A servo sits inside a drone's hollow fin and is changed through an opening in the right-hand skin. This part holds the servo and its cover. Datum: the servo's shaft, on the fin's middle plane; x forward, y down the fin.

- The opening is 44 x 50 mm, centred at x -8, y 16. The skin is 1.2 mm thick, and its inner face lies 6.4 to 9.5 mm from the middle plane, curved.
- The servo is 10 mm thick, 30 x 30, centred at x -8, y 19. Its ears, 1.5 mm thick on the middle plane, have holes for M2 screws at x -25.7 and 9.7, y 19. The screws enter from the opening.
- A flat cover, 1 mm thick, lies flush in the opening. Four 2.2 mm tapping screws hold it at 37 x 43 mm.
- A lead of three 1.1 mm cores comes from above.
- The shaft lies along y. Its arm reaches 19 mm out through the cover at y 0, where a pushrod pulls along x. Peak torque about the shaft: 0.7 N·m.
- Quantity: 150 a year.

Everything here hangs on a curved, thin skin, so the part is a rim that follows it. Outside it measures 52 x 58 mm, which gives the adhesive a 4 mm lap all round the opening. Resin printing makes the curved face and the small posts in one piece, without a tool.

The rim stands 0.42 mm off the skin to leave room for paste, while two narrow strips at 0.14 mm touch first and keep at least 0.28 mm of paste beside them. They are 5 mm wide and lie at x 9 and x -25: with the front one alone, the rim's rear could tip against the skin and squeeze its paste out.

Two blocks stand behind the servo's ears, seen from the opening. Each has a 3.1 mm hole for a bonded M2 insert, since screws cut into resin wouldn't survive repeated changes. The 0.7 N·m acts over 35.4 mm between them, so it pulls one screw with 20 N. The pushrod's 37 N (0.7 N·m over 19 mm) also acts sideways, 19 mm above the screws: 18 N on each along x and 20 N along y, together 27 N. On an M2 screw's 2.1 mm² that is only 13 N/mm².

Posts of 6.4 mm square in the corners take the cover's screws. These come out at every servo change too, and tapping screws would wear out the threads they cut in the resin, so the posts have 3.1 mm holes for bonded M2 inserts, 3 mm long. Four M2 x 5 screws in place of the tapping screws are asked of the cover's designer; they are thinner, so they pass the same holes in the cover. The posts, set back for the paste, end 0.42 mm inside the skin's inner face, and 0.14 mm where the strips cross them. Drawn down on them, the 1 mm cover would lie 0.3 mm below the skin's outer face, and 0.6 mm without the strips. So each post has a round pad, 5.5 mm across, that ends 1 mm below the outer face and clears the opening's edge by 0.75 mm. As the cover is flat and the skin curved, their faces still differ by up to about 0.3 mm. A 4.4 mm passage through the upper side lets the lead in.

The model, in CadQuery:

```python
"""Rudder servo frame."""

import math
import cadquery as cq

SEAM = 0.08
PASTE, LAND = 0.42, 5  # in the tail unit pieces are bedded in paste, and narrow lands set that bond line
HULL_WALL = 1.2
EDGE = 0.45  # half of a trailing edge's thickness
FIN = ((35, -890, -1108, 17, 17), (60, -908, -1110, 13, 13), (85, -921, -1112.3, 11, 11), (170, -959, -1119.7, 9.5, 9.5), (250, -995, -1126.6, 8, 8), (266, -1003, -1128, 7, 7))
ROD_L = 55
RUDDER = cq.Location((-1068.5, 88, 0), (0, 0, 1), 5)
SERVO = RUDDER * cq.Location((ROD_L, 18, 0))  # on the servo's shaft, in the panel's frame
BAY, BAY_AT, BAY_POSTS, BAY_TOP, SERVO_LUGS, SERVO_LUG_Y, SERVO_LUG_T = (44, 50), (-8, 16), (37, 43), 4.5, (-25.7, 9.7), 19, 1.5  # from the servo's shaft
COVER_T, PAD_D = 1, 5.5  # the servo's cover, and the round pads that bed it


def count_upto(values, limit):
    """How many of the values do not exceed the limit."""
    return sum(v <= limit for v in values)


def between(rows, at):
    """The row at that station, on curves that pass through the given rows and never overshoot them."""
    steps = [b[0] - a[0] for a, b in zip(rows, rows[1:])]
    rates = [[(v - u) / h for u, v in zip(a, b)] for a, b, h in zip(rows, rows[1:], steps)]
    inner = ([3 * (g + h) * p * q / ((2 * h + g) * q + (h + 2 * g) * p) if p * q > 0 else 0 for p, q in zip(a, b)] for a, b, g, h in zip(rates, rates[1:], steps, steps[1:]))
    slopes = [rates[0], *inner, rates[-1]]
    k = min(max(count_upto([r[0] for r in rows], at) - 1, 0), len(steps) - 1)
    t, h = (at - rows[k][0]) / steps[k], steps[k]
    return [(1 + 2 * t) * (1 - t) ** 2 * a + t * (1 - t) ** 2 * h * p + t * t * (3 - 2 * t) * b + t * t * (t - 1) * h * q for a, b, p, q in zip(rows[k], rows[k + 1], slopes[k], slopes[k + 1])]


def rate(rows, at):
    return [b - a for a, b in zip(between(rows, at - 0.5), between(rows, at + 0.5))]


def stations(rows, count, first, last, weight):
    """Stations for a loft, closer together where the outline changes fast."""
    fine = [first + (last - first) * k / 300 for k in range(301)]
    run = [0]
    for a, b in zip(fine, fine[1:]):
        run.append(run[-1] + (b - a) * math.hypot(1, weight * rate(rows, (a + b) / 2)[1]))
    spots = [(min(count_upto(run, s), 300), s) for s in (run[-1] * k / (count - 1) for k in range(count))]
    return [fine[i - 1] + (fine[i] - fine[i - 1]) * (s - run[i - 1]) / (run[i] - run[i - 1]) for i, s in spots]


def swell(u):
    """An aerofoil's thickness along its chord, 1 at its highest"""
    return 2.969 * math.sqrt(u) - 1.26 * u - 3.516 * u ** 2 + 2.843 * u ** 3 - 1.036 * u ** 4


def chord_ends(rows, y, wall):
    _, lead, trail, *_ = between(rows, y)
    return lead - wall * math.hypot(1, rate(rows, y)[1]), trail + wall


def skin_z(rows, x, y, wall=0.0):
    """Height of a panel's lower skin; with a wall, of its inner face."""
    lead, trail = chord_ends(rows, y, wall)
    u, peak = min(max((lead - x) / (lead - trail), 0), 1), between(rows, y)[4]
    slope = peak * (swell(u + 0.0001) - swell(u)) / 0.0001 / (lead - trail)
    return -(SEAM + (EDGE - SEAM) * u + peak * swell(u) - wall * max(math.hypot(1, slope) - (1 - 2 * u) * slope, 0.3))


def section(rows, y, wall, skirt):
    (lead, trail), peak = chord_ends(rows, y, wall), between(rows, y)[4]
    points = [(x, skin_z(rows, x, y, wall)) for x in (lead + (trail - lead) * (k / 8) ** 2 for k in range(9))]
    steep = peak * 2.969 / 8
    tangents = [(-0.02 * steep, -steep), ((trail - lead) / 4, 2.42 * peak / 4)]
    return (
        cq.Workplane("XZ", origin=(0, y, 0))
        .spline(points, tangents=tangents, parameters=list(range(9)), scale=False)
        .lineTo(trail, skirt)
        .lineTo(lead, skirt)
        .close()
        .val()
    )


def room(bond, skirt):
    """The room inside the fin's lower half, in the servo's frame. It runs on past the seam and the root by the skirt."""
    spots = stations(FIN, 10, FIN[0][0] - skirt, FIN[-1][0] + skirt, 4)
    panel = cq.Solid.makeLoft([section(FIN, y, HULL_WALL + bond, skirt) for y in spots])
    return cq.Workplane(obj=panel.moved(SERVO.inverse))


def bay_posts():
    return [(i * BAY_POSTS[0] / 2, j * BAY_POSTS[1] / 2) for i in (1, -1) for j in (1, -1)]


def cover_frame():
    """The servo cover's inner face, in the servo's frame: it follows the skin, and the cover grows outward from it."""
    spots = [(SERVO * cq.Location((BAY_AT[0] + x, BAY_AT[1] + y, 0))).toTuple()[0] for x, y in bay_posts()]
    a, b, c, d = (skin_z(FIN, p[0], p[1]) - p[2] for p in spots)
    along, across = cq.Vector(2 * BAY_POSTS[0], 0, a + b - c - d), cq.Vector(0, 2 * BAY_POSTS[1], a - b + c - d)
    return cq.Plane((*BAY_AT, (a + b + c + d) / 4 + COVER_T), along, across.cross(along))


def make_servo_frame():
    """Bonded to the skin round the servo's bay"""
    cover = cover_frame()
    top = (*BAY_AT, BAY_TOP)
    rim = (
        cq.Workplane("XY", origin=top)
        .rect(BAY[0] + 8, BAY[1] + 8)
        .extrude(-20)
        .edges("|Z")
        .fillet(5)
        .cut(cq.Workplane("XY", origin=top).rect(BAY[0] - 1, BAY[1] - 1).extrude(-20))
        .union(cq.Workplane("XY", origin=top).pushPoints(bay_posts()).rect(6.4, 6.4).extrude(-20))
    )
    lands = cq.Workplane("XY").pushPoints([(9, 0), (-25, 0)]).rect(LAND, 600).extrude(-20)
    feet = rim.intersect(lands).intersect(room(0.14, 3))
    frame = rim.intersect(room(PASTE, 8)).union(feet)

    lugs = (
        cq.Workplane("XY", origin=(0, 0, SERVO_LUG_T / 2))
        .pushPoints([(x + math.copysign(1, x), SERVO_LUG_Y) for x in SERVO_LUGS])
        .rect(6.8, 12)
        .extrude(BAY_TOP - SERVO_LUG_T / 2)
    )
    # for M2 inserts, bonded
    lug_holes = cq.Workplane("XY").pushPoints([(x, SERVO_LUG_Y) for x in SERVO_LUGS]).circle(1.55).extrude(6, both=True)
    frame = frame.union(lugs).cut(lug_holes)

    # pads, which the cover's room cuts to height
    pads = cq.Workplane(cover).pushPoints(bay_posts()).circle(PAD_D / 2).extrude(2, both=True)
    cover_room = cq.Workplane(cover).rect(BAY[0] + 0.2, BAY[1] + 0.2).extrude(5)
    # for the cover's M2 inserts, bonded
    post_holes = cq.Workplane(cover).pushPoints(bay_posts()).circle(1.55).extrude(15, both=True)
    frame = frame.union(pads).cut(cover_room).cut(post_holes)

    # way for the lead
    lead_way = cq.Workplane("XZ", origin=(-16, BAY_AT[1] + 1 - BAY[1] / 2, 0)).circle(2.2).extrude(7, both=True)
    return frame.cut(lead_way)


result = make_servo_frame()
```
